When a small indoor quadcopter tumbles, its camera antenna, which reaches 27 mm above the mount and is 20 mm across, must not take the blow. The guard plugs into two sockets in the mount, each 2.0 mm wide, 3.2 mm deep front to back and 4 mm down, with outer faces 25.2 mm apart and a window 1.9 mm high in each outer wall, starting at the socket's floor; it has to go in and come out by hand, and straddle a camera 19 mm wide. It takes 5 N at its top without a lasting bend, and 100 a year are wanted, plus spares.

I want a piece that bends before it breaks, so it is PETG rather than PLA. Printed flat on its front, its strands run unbroken from leg to leg.

The bow is 28.6 mm wide inside and its crown stands nearly 35 mm above the sockets, so the antenna keeps nearly 8 mm of room overhead. The legs are 1.8 mm wide. Bending is greatest at the sockets, so the depth grows from 2 mm near the top to 3 mm there. At 5 N fore and aft, 5 × 36.6 = 183 N mm on two legs gives 34 MPa, against about 45 for the plastic. A push from the side is still to be tested.

A square barb of 0.5 mm on each leg catches in its window. Behind the barb the leg's end tapers by 0.9 mm, so it can rock inward and snap in, one leg after the other. Leaning a leg outward frees it.

The part in FreeCAD (millimetres):

```python
"""Guard hoop. The bow that guards the camera's antenna. It lies on its flat front, its legs' ends on the X axis.


Its legs snap into their sockets one after the other. A leg comes out when it is leant outward and pulled."""

import math
import FreeCAD as App
import Part
from FreeCAD import Vector

LEAD_IN = 0.3
SOCKET_DEPTH = 4
BARB, BARB_H = 0.5, 1.7
BARB_RELIEF = 0.9
HOOP_W = 1.8
HOOP_T, HOOP_ROOT_T = 2, 3  # the legs deepen rearward, down to their sockets
HOOP_R = 15.2
HOOP_RISE = 20.5  # from the sockets to the centre of the bow
HOOP_LEG_X = 11.7
HOOP_NECK_R = 10

bow_y = SOCKET_DEPTH + HOOP_RISE
top_y, leg_x = bow_y + HOOP_R + HOOP_W, HOOP_LEG_X + HOOP_W / 2

# The necks round the legs into the bow, tangent to both
neck_x = HOOP_LEG_X + HOOP_NECK_R
neck_drop = math.sqrt((HOOP_R + HOOP_NECK_R) ** 2 - neck_x ** 2)
neck_y = bow_y - neck_drop
neck_angle = math.atan2(neck_drop, neck_x)

leg = [
    (leg_x, neck_y),
    (leg_x, BARB_H),
    (leg_x + BARB, BARB_H),
    (leg_x + BARB, BARB_H - LEAD_IN),
    (leg_x, LEAD_IN),
    (leg_x - LEAD_IN, 0),
    # The leg's end tapers behind its barb, so that it can rock inward and pass a tight socket
    (leg_x - HOOP_W + BARB_RELIEF, 0),
    (leg_x - HOOP_W, SOCKET_DEPTH),
    (leg_x - HOOP_W, neck_y),
]

# Round the outline: right leg, inside of the bow, left leg, outside of the bow
edges = []
for side in (1, -1):
    points = [Vector(side * x, y, 0) for x, y in leg[::side]]
    edges += [Part.LineSegment(a, b).toShape() for a, b in zip(points, points[1:])]

    bow_r = HOOP_R - side * HOOP_W / 2
    neck_r = HOOP_NECK_R + side * HOOP_W / 2
    foot_x = neck_x - neck_r
    mid_x = neck_x - neck_r * math.cos(neck_angle / 2)
    mid_y = neck_y + neck_r * math.sin(neck_angle / 2)
    end_x = bow_r * math.cos(neck_angle)
    end_y = bow_y - bow_r * math.sin(neck_angle)
    edges += [
        Part.Arc(Vector(side * foot_x, neck_y, 0), Vector(side * mid_x, mid_y, 0), Vector(side * end_x, end_y, 0)).toShape(),
        Part.Arc(Vector(side * end_x, end_y, 0), Vector(0, bow_y + bow_r, 0), Vector(-side * end_x, end_y, 0)).toShape(),
        Part.Arc(Vector(-side * end_x, end_y, 0), Vector(-side * mid_x, mid_y, 0), Vector(-side * foot_x, neck_y, 0)).toShape(),
    ]

outline = Part.Face(Part.Wire(edges))
hoop = outline.extrude(Vector(0, 0, HOOP_ROOT_T))

# Side view: tapered toward the top, with a lead-in at the legs' ends
flank = [
    (LEAD_IN, 0),
    (top_y, 0),
    (top_y, HOOP_T),
    (SOCKET_DEPTH, HOOP_ROOT_T),
    (LEAD_IN, HOOP_ROOT_T),
    (0, HOOP_ROOT_T - LEAD_IN),
    (0, LEAD_IN),
    (LEAD_IN, 0),
]
flank = Part.Face(Part.makePolygon([Vector(-2 * HOOP_R, y, z) for y, z in flank]))
hoop = hoop.common(flank.extrude(Vector(4 * HOOP_R, 0, 0)))

result = hoop
Part.show(result)
```
